A robotic mower looks ahead through a two-lens camera under a hood. This part frames the camera, holds its cover glass and closes the view into the hood.

Take the point midway between the lenses as datum: x across, y up, z forward, in mm.

- Lens barrels: 16 diameter, at x = ±32, ending at z = -0.8. Between them a 5.2 x 8 sensor block ends at z = -1.
- Camera ears: front faces at z = -8, with 3.3 holes at x = ±54, y = 0.
- Glass: 90 x 21 x 2 with round ends. Its rear face belongs at z = -0.5.
- Room in the hood: half width 71 at y = -17.6 and 60 at y = 16.3; floor at y = -18.2, ceiling at y = 17.9.
- The hood's opening, at least 7 ahead, has a half width of 66 at y = -18 and 57 at y = 13.

Expect sun, rain and hose water. 30,000 a year.

The bezel is a dark frame that has to hold glass at an exact distance from two lenses. Black injection-moulded ASA suits the sun and gives plate, pocket and bosses in one shot.

The plate is 2.5 mm thick and follows the hood's taper: 139 mm wide below, 117 above. It clears the hood by 0.6 mm or more all round, yet overlaps the opening at the top and sides, so its edge stays out of sight there.

The glass lies in a pocket whose 2 mm floor has its front face at z = -0.5. That floor is the gluing face. It leaves 0.3 mm between glass and lens barrels, and the glass ends 1 mm below the bezel's face, where knocks miss it. Round holes of 16.6 mm clear the barrels by 0.3 mm, and a 6 x 9 mm window clears the middle block.

Two bosses reach back to z = -8 and take 2.9 mm screws through the camera's ears. Bezel and camera thus form one unit before they enter the hood.

The part in CadQuery (millimetres):

```python
"""Camera bezel."""

import math
import cadquery as cq

THIN = 2.5
CORE_DRAFT = math.tan(math.radians(0.6))
SIDES = (1, -1)
SCREW = {2.9: (2.3, 3.3, 6.0), 3.5: (2.8, 3.9, 7.0), 4.2: (3.3, 4.6, 8.4)}
CAMERA_Z = 237
LENS_X = 32
WINDOW = (92, 23)
BEZEL_HALF, BEZEL_SEAT = [(69.5, 219.4, 1), (58.5, 253.3, 2)], 54


def stadium(length, width, radius):
    return cq.Sketch().rect(length, width).vertices().fillet(radius)


def stack(level, height, grow, slope):
    """A drafted body round the window: larger than it by grow at its level, and widening upward by slope."""
    length, width = WINDOW
    profile = stadium(length + 2 * grow, width + 2 * grow, width / 2 - 0.5 + grow)
    return (
        cq.Workplane("XY", origin=(0, 0, level))
        .placeSketch(profile)
        .extrude(height, taper=-math.degrees(math.atan(slope)))
    )


def turned(profile, at=(0, 0, 0)):
    """A body of revolution from points (radius, height), standing at a point."""
    return cq.Workplane("XZ").polyline(profile).close().revolve(360, (0, 0, 0), (0, 1, 0)).translate(at)


def boss(size, at, length):
    """A screw boss from its end face back to its wall."""
    r = SCREW[size][2] / 2
    return turned([(0, 0), (r, 0), (r + length * CORE_DRAFT, length), (0, length)], at)


def pilot(size, at, depth):
    """The cored hole of a screw boss, with its lead-in."""
    r = SCREW[size][0] / 2
    return turned([(0, -0.5), (r + 0.4, -0.5), (r + 0.4, 0), (r, 0.6), (r - depth * CORE_DRAFT, depth), (0, depth)], at)


(low_x, low_z, low_r), (high_x, high_z, high_r) = BEZEL_HALF
bezel = (
    cq.Workplane("XY")
    .polyline([
        (low_x, low_z - CAMERA_Z),
        (high_x, high_z - CAMERA_Z),
        (-high_x, high_z - CAMERA_Z),
        (-low_x, low_z - CAMERA_Z),
    ])
    .close()
    .extrude(THIN)
)
bezel = bezel.edges("|Z").edges("<Y").fillet(low_r)
bezel = bezel.edges("|Z").edges(">Y").fillet(high_r)

# the window lies in a recess
bezel = bezel.union(stack(-THIN, THIN + 1, 0.3 + THIN * 0.7, 1 / 6))
bezel = bezel.cut(stack(-0.5, THIN + 1.5, 0.3, 1 / 4))

seats = [(side * BEZEL_SEAT, 0, -8) for side in SIDES]
for seat in seats:
    bezel = bezel.union(boss(2.9, seat, 9)).cut(pilot(2.9, seat, 8.3))

lenses = cq.Workplane("XY", origin=(0, 0, -4)).pushPoints([(LENS_X, 0), (-LENS_X, 0)]).circle(8.3).extrude(5)
middle = cq.Workplane("XY", origin=(0, 0, -4)).placeSketch(stadium(6, 9, 1)).extrude(5)

result = bezel.cut(lenses).cut(middle)
```
